The skull closes the back and top of a humanoid stage robot's head. Coordinates in mm start on the neck's tilt axis: x forward, y left, z up.

It fastens to a metal frame with two M4 threads at x -78, y ±12, z 72, which look backward. The separate face has a tab at each temple, with a screw hole for a 2.9 mm tapping screw at x 22, y ±71, z 62. Face and skull must lie flush along a seam that rises at x 34 to about z 100, then slopes forward and up. The face makes the head 158 wide at z 72 and puts its crown at z 160. Lower down it narrows toward the jaw: its edge at the seam lies at y ±72 at z 34 and at y ±66 at z 0. Inside, a projector gives off 18 W; it fills x -63 to -1, y ±27 and z 50 to 80. The head tips back 30° over the neck and must not strike it. It is seen from all sides under stage light. Two skulls a year are needed.

A double-curved shell for two heads a year does not pay for a mould, so it is printed in PA12 and painted. The wall is 2.5 mm, which suits a cover that carries only itself.

Above about z 60 the outline continues the face's: 158 mm wide, 98 mm behind the axis, with a domed crown. The front is cut along the seam. Lower down, sides that kept nearly the full width would stand out past the narrowing face at the seam, by about 4.5 mm on each side at z 34 and 9 mm at z 0. So they draw in below z 60, and the skull's edge at x 34 lies at y ±72 at z 34 and at y ±66 at z 0, flush with the face.

A thin wall alone cannot reach the frame, so two round pads, 14 mm across, grow inward to its back face. Two more stand at the temples, over the face's tabs. Each leaves 4 mm of nylon under the screw head, and the heads are sunk below the surface.

The projector's warm air rises, so three slots, 5 mm wide, open the back of the head above it, at z 96, 108 and 120. The lower edge climbs from z -8 toward the back, which gives the neck room when the head tips back.

CAD program (build123d, mm):

```python
"""Skull."""

import math
from bisect import bisect
from collections import namedtuple
from itertools import accumulate
from build123d import *

PITCH = {2: 0.4, 2.5: 0.45, 3: 0.5, 4: 0.7, 5: 0.8, 6: 1, 8: 1.25, 10: 1.5, 12: 1.75, 16: 2}  # ISO 261, coarse
TAP_DRILL = {2: 1.6, 2.5: 2.05, 3: 2.5, 4: 3.3, 5: 4.2, 6: 5, 8: 6.8, 10: 8.5, 12: 10.2, 16: 14}
CLEAR = {2: 2.4, 2.5: 2.9, 3: 3.4, 4: 4.5, 5: 5.5, 6: 6.6, 8: 9, 10: 11, 12: 13.5, 16: 17.5, 24: 26}  # ISO 273, medium
HEAD = {2: (3.8, 1.5), 2.5: (4.5, 2), 3: (5.5, 2.5), 4: (7, 3), 5: (8.5, 4), 6: (10, 5), 8: (13, 6), 10: (16, 8), 12: (18, 10), 16: (24, 14)}  # ISO 4762: head, key
X, Y, Z = Vector(1, 0, 0), Vector(0, 1, 0), Vector(0, 0, 1)


def facing(origin, normal, across=None):
    """The plane through origin that looks along normal."""
    return Plane(origin=origin, z_dir=normal, x_dir=across or (Y if abs(normal.X) > 0.9 else X))


def polar(radius, angle):
    return radius * math.cos(math.radians(angle)), radius * math.sin(math.radians(angle))


def polygon(corners):
    """A face through corners (x, y), or (x, y, radius) where the corner is rounded."""
    turns = []
    for before, corner, after in zip([corners[-1], *corners], corners, [*corners[1:], corners[0]]):
        here = Vector(*corner[:2])
        if len(corner) == 2:
            turns.append([here])
            continue
        back, on = ((Vector(*p[:2]) - here).normalized() for p in (before, after))
        half = math.radians(back.get_angle(on)) / 2
        run, rise = corner[2] / math.tan(half), corner[2] / math.sin(half) - corner[2]
        turns.append([here + back * run, here + (back + on).normalized() * rise, here + on * run])
    return joined(turns)


def hull(circles):
    """A face round circles (x, y, radius), listed in turn; radius 0 is a corner."""
    if sum(a[0] * b[1] - a[1] * b[0] for a, b in zip(circles, [*circles[1:], circles[0]])) < -1e-6:
        circles = circles[::-1]

    def normal(a, b):
        dx, dy = b[0] - a[0], b[1] - a[1]
        return math.degrees(math.atan2(dy, dx) - math.acos((a[2] - b[2]) / math.hypot(dx, dy)))

    turns = []
    for before, circle, after in zip([circles[-1], *circles], circles, [*circles[1:], circles[0]]):
        first = normal(before, circle)
        sweep = (normal(circle, after) - first) % 360
        turns.append([Vector(*circle[:2]) + Vector(*polar(circle[2], first + sweep * k)) for k in ((0, 0.5, 1) if circle[2] else (0,))])
    return joined(turns)


def joined(turns):
    """The face that corners (one point) and arcs (three points) bound when lines join them."""
    edges = []
    for turn, after in zip(turns, [*turns[1:], turns[0]]):
        if len(turn) == 3:
            edges.append(Edge.make_three_point_arc(*turn))
        if (after[0] - turn[-1]).length > 1e-6:
            edges.append(Edge.make_line(turn[-1], after[0]))
    face = Face(Wire(edges))
    return face if face.normal_at().Z > 0 else -face


def slot(start, end, wide):
    return hull([(*start, wide / 2), (*end, wide / 2)])


def spun(profile, plane=Plane.XY):
    """The solid of a profile (radius, height[, rounding]) revolved about the plane's normal."""
    return plane * Solid.revolve(Plane.XZ * polygon(profile), 360, Axis.Z)


def rod(d, start, end, plane=Plane.XY):
    return Solid.make_cylinder(d / 2, abs(end - start), plane.offset(min(start, end)))


def prism(face, start, end, plane=Plane.XY):
    return Solid.extrude(plane.offset(start) * face, plane.z_dir * (end - start))


Holes = namedtuple("Holes", "plane spots d depth thread sink fine", defaults=(0, None, None))


def tapped(plane, spots, size, thread, through=False):
    return Holes(plane, spots, size, thread if through else thread + math.ceil(2.5 * PITCH[size]), thread)


def passing(plane, spots, size, depth, sunk=0):
    return Holes(plane, spots, CLEAR[size], depth, 0, (HEAD[size][0] + (1 if size < 8 else 2), sunk) if sunk else None)


def drill(*patterns):
    """Cuts patterns of holes from the part that is being built."""
    tools = []
    for holes in patterns:
        steps = [holes.sink] if holes.sink else []
        steps += [(holes.d, holes.thread)] if holes.thread else []
        if holes.depth > holes.thread:
            steps.append((TAP_DRILL[holes.d] if holes.thread else holes.d, holes.depth))
        tops = [0, *(depth for _, depth in steps)]
        tool = spun([(0, 0), *(p for (d, depth), top in zip(steps, tops) for p in ((d / 2, -top), (d / 2, -depth))), (0, -tops[-1])])
        tools += [holes.plane.location * Pos(x, y) * tool for x, y in holes.spots]
    add(tools, mode=Mode.SUBTRACT)


def section(x, y0, y1, z0, z1, n, mid, slope):
    """The outline across X at x: y0 to y1 wide at height mid, z0 to z1 high. n: 2 an ellipse, 3 full, 6 nearly square; (above, below) if they differ. Both halves lean in from mid by slope, the draft."""
    y, half, edges = (y0 + y1) / 2, (y1 - y0) / 2, []
    for high, power in zip((z1 - mid, z0 - mid), n if isinstance(n, tuple) else (n, n)):
        lean = min(slope * abs(high), 0.6 * half)
        turns = [k * math.pi / 400 for k in range(401)]
        rise = [abs(math.sin(t)) ** (2 / power) if 0 < k < 400 else 0 for k, t in enumerate(turns)]
        fine = [Vector(x, y + (half - lean * r) * math.copysign(abs(math.cos(t)) ** (2 / power), math.cos(t)), mid + high * r) for t, r in zip(turns, rise)]
        run = [0, *accumulate((b - a).length for a, b in zip(fine, fine[1:]))]
        spots = [(bisect(run, s := run[-1] * k / 12) - 1, s) for k in range(1, 12)]
        points = [fine[0], *(fine[i] + (fine[i + 1] - fine[i]) * ((s - run[i]) / (run[i + 1] - run[i])) for i, s in spots), fine[-1]]
        ways = [Vector(0, -lean, way * high).normalized() * (run[-1] / 12) for way in (1, -1)]
        edges.append(Edge.make_spline(points, ways, parameters=list(range(13)), scale=False))
    return Wire(edges)


def rounded(s, depth, how):
    """Rows that close the end s over depth: a "dome", a barrel about "y" or "z" (which narrows at its tip, for draft), the same with round edges ("nose" about y, "cap" about z), or "flat" with an edge of that radius."""
    x, y0, y1, z0, z1, n, mid = s
    y, out = (y0 + y1) / 2, []
    for f in (0.12, 0.2, 0.3, 0.4, 0.5, 0.6, 0.7, 0.8, 0.87, 0.93, 0.97, 0.99, 1):
        fy, fz = {"dome": (f, f), "y": (1, f), "z": (f, 1 - (1 - f) ** 4 * 1.3), "nose": (1 - 0.35 * (1 - f) ** 1.5, f), "cap": (f, f ** 0.45), "flat": (1, 1)}[how]
        edge = abs(depth) * (1 - f) * (how == "flat")
        out.append((x + depth * (1 - math.sqrt(1 - f * f)), y + (y0 - y) * fy + edge, y + (y1 - y) * fy - edge, mid + (z0 - mid) * fz + edge, mid + (z1 - mid) * fz - edge, n, mid))
    return out


def even(rows, count=None):
    """Rows at even steps, on curves that pass through the given ones and never overshoot them: a loft through uneven sections bulges."""
    flat = [(*r[:5], *(r[5] if isinstance(r[5], tuple) else (r[5], r[5])), r[6]) for r in rows]
    steps = [math.hypot(b[0] - a[0], max(abs(v - u) for u, v in zip(a[1:5], b[1:5]))) for a, b in zip(flat, flat[1:])]
    rates = [[(v - u) / h for u, v in zip(a, b)] for a, b, h in zip(flat, flat[1:], steps)]
    slopes = [rates[0], *([2 * p * q / (p + q) if p * q > 0 else 0 for p, q in zip(a, b)] for a, b in zip(rates, rates[1:])), rates[-1]]
    out, count = [], count or min(max(round(sum(steps) / 15), 20), 40)
    for i in range(count):
        s, k = i * sum(steps) / (count - 1), 0
        while k < len(steps) - 1 and s > steps[k]:
            s, k = s - steps[k], k + 1
        t, h = s / steps[k], steps[k]
        r = [(1 + 2 * t) * (1 - t) ** 2 * a + t * (1 - t) ** 2 * h * p + t * t * (3 - 2 * t) * b + t * t * (t - 1) * h * q for a, b, p, q in zip(flat[k], flat[k + 1], slopes[k], slopes[k + 1])]
        out.append((*r[:5], (r[5], r[6]), r[7]))
    return out


def laid(rows, wall, start, end, past, count=None):
    rows = [(*r[:5], r[5] if len(r) > 5 else 2.5, r[6] if len(r) > 6 else (r[3] + r[4]) / 2) for r in rows]
    if wall:
        slope = lambda k, i: (rows[min(k + 1, len(rows) - 1)][i] - rows[max(k - 1, 0)][i]) / (rows[min(k + 1, len(rows) - 1)][0] - rows[max(k - 1, 0)][0])
        rows = [(r[0], *(r[i] + wall * math.hypot(1, slope(k, i)) * (1 if i % 2 else -1) for i in range(1, 5)), *r[5:]) for k, r in enumerate(rows)]
    for way, how in ((1, start), (-1, end)):
        first, rest = (rows[0], rows[1:]) if way > 0 else (rows[-1], rows[-2::-1])
        first = (first[0] + way * (wall if how else -past * bool(wall)), *first[1:])
        rows = ((rounded(first, way * max(how[0] - wall, 1), how[1]) if how else [first]) + rest)[::way]
    return even(rows, count)


def body(rows, wall=0.0, start=None, end=None, past=1.0, draft=1.5, at=Plane.XY, count=None, boards=False):
    """A smooth solid along X through rows (x, y0, y1, z0, z1, n, mid); n and mid may be left off.
    start, end: (depth, "dome", "y", "z" or "flat") closes that end; None cuts it square.
    With wall: the room inside, which runs past a square end. at: where X, Y and Z lie. count: of its sections.
    boards: as a pattern or core box has it, which is glued up from one board between each two sections."""
    rows = laid(rows, wall, start, end, past, count)
    near = [(rows[max(k - 1, 0)], rows[min(k + 1, len(rows) - 1)]) for k in range(len(rows))]
    steep = [min(math.hypot(1, max(abs(b[1] - a[1]), abs(b[2] - a[2])) / (b[0] - a[0])), 4) for a, b in near]
    return Solid.make_loft([at * section(*r, math.tan(math.radians(draft)) * s) for r, s in zip(rows, steep)], ruled=boards)


ALONG_X = facing((0, 0, 0), X)
SIDE = Plane.XZ  # a side view: X forward, Z up; it looks to the robot's right
LIGHT = 4
SHELF_Z = 46
SHELF_BACK = -74
SKULL_HOLES = tapped(facing((SHELF_BACK - LIGHT, 0, 0), -X, -Y), [(side * 12, SHELF_Z + 26) for side in (1, -1)], 4, LIGHT, through=True)
WALL = 2.5
STANDING = Plane(origin=(0, 0, 0), x_dir=Z, z_dir=X)
POST_PILOT = 2.3
POST_GRIP = 11
POST_FLOOR = 4
PAD_D, PAD_FLOOR = 14, 4
FAR = 400


def upright(rows, wall=0, **ends):
    """A body along Z that is alike left and right, from rows (z, half width, back, front, fullness)."""
    return body([(z, -half, half, back, front, full) for z, half, back, front, full in rows], wall, draft=0, at=STANDING, **ends)


def sideways(outline):
    """What a side view's outline covers, right through."""
    return prism(outline, -FAR, FAR, SIDE)


def forward(outline, start=0, end=FAR):
    return prism(outline, start, end, ALONG_X)


def at_spots(holes, d, start, end):
    return [holes.plane.location * Pos(x, y) * rod(d, start, end) for x, y in holes.spots]


def screwed_on(holes, floor=PAD_FLOOR, deep=100):
    """The sunk holes by which a shell is screwed to the frame that has these tapped holes."""
    return passing(holes.plane.offset(floor + deep), holes.spots, holes.d, floor + deep, sunk=deep)


def post_holes(plane, spots, deep=100):
    """Tapping screws across a parting: sunk from the side at which the plane looks, and their pilots on the other."""
    return (Holes(plane.offset(POST_FLOOR + deep), spots, CLEAR[3], POST_FLOOR + deep, 0, (6.5, deep)), Holes(plane, spots, POST_PILOT, POST_GRIP))


def shell(skin, room, solid=(), cuts=(), holes=()):
    """The wall between skin and room, with solid places left standing inside it."""
    with BuildPart() as part:
        add(skin)
        add(room.cut(*solid) if solid else room, mode=Mode.SUBTRACT)
        for cut in cuts:
            add(cut, mode=Mode.SUBTRACT)
        if holes:
            drill(*holes)
    return part.part


# Below z 60 the sides draw in with the face, which narrows toward the jaw
SKULL_ROWS, SKULL_ENDS = [(-8, 65, -74, 90, 2.4), (14, 72, -84, 93, 2.4), (34, 74.5, -91, 95, 2.4), (60, 78.8, -97, 96, 2.4), (72, 79, -98, 96, 2.4), (160, 78, -96, 94, 2.3)], dict(end=(72, "dome"))
HAIRLINE = [(34, 30), (34, 100, 30), (110, 160)]  # the seam between skull and face, which lie flush
SKULL_OPEN = [(HAIRLINE[0][0], -30), *HAIRLINE[1:], (140, 160), (140, -30)]
NAPE = [(-18, -30), (-18, -8), (-110, 34), (-110, -30)]
TEMPLES = {side: facing((22, side * 71, 62), Y * side) for side in (1, -1)}

sunk = [post_holes(plane, [(0, 0)], 20)[0] for plane in TEMPLES.values()]
solid = [*at_spots(SKULL_HOLES, PAD_D, 0, 60), *(rod(PAD_D, 0, 30, plane) for plane in TEMPLES.values())]
vents = [forward(slot((-half, z), (half, z), 5), -FAR, 0) for half, z in ((36, 96), (32, 108), (26, 120))]  # for the projector's air

result = shell(upright(SKULL_ROWS, **SKULL_ENDS), upright(SKULL_ROWS, WALL, **SKULL_ENDS), solid, [sideways(polygon(SKULL_OPEN)), sideways(polygon(NAPE)), *vents], [screwed_on(SKULL_HOLES), *sunk])
```
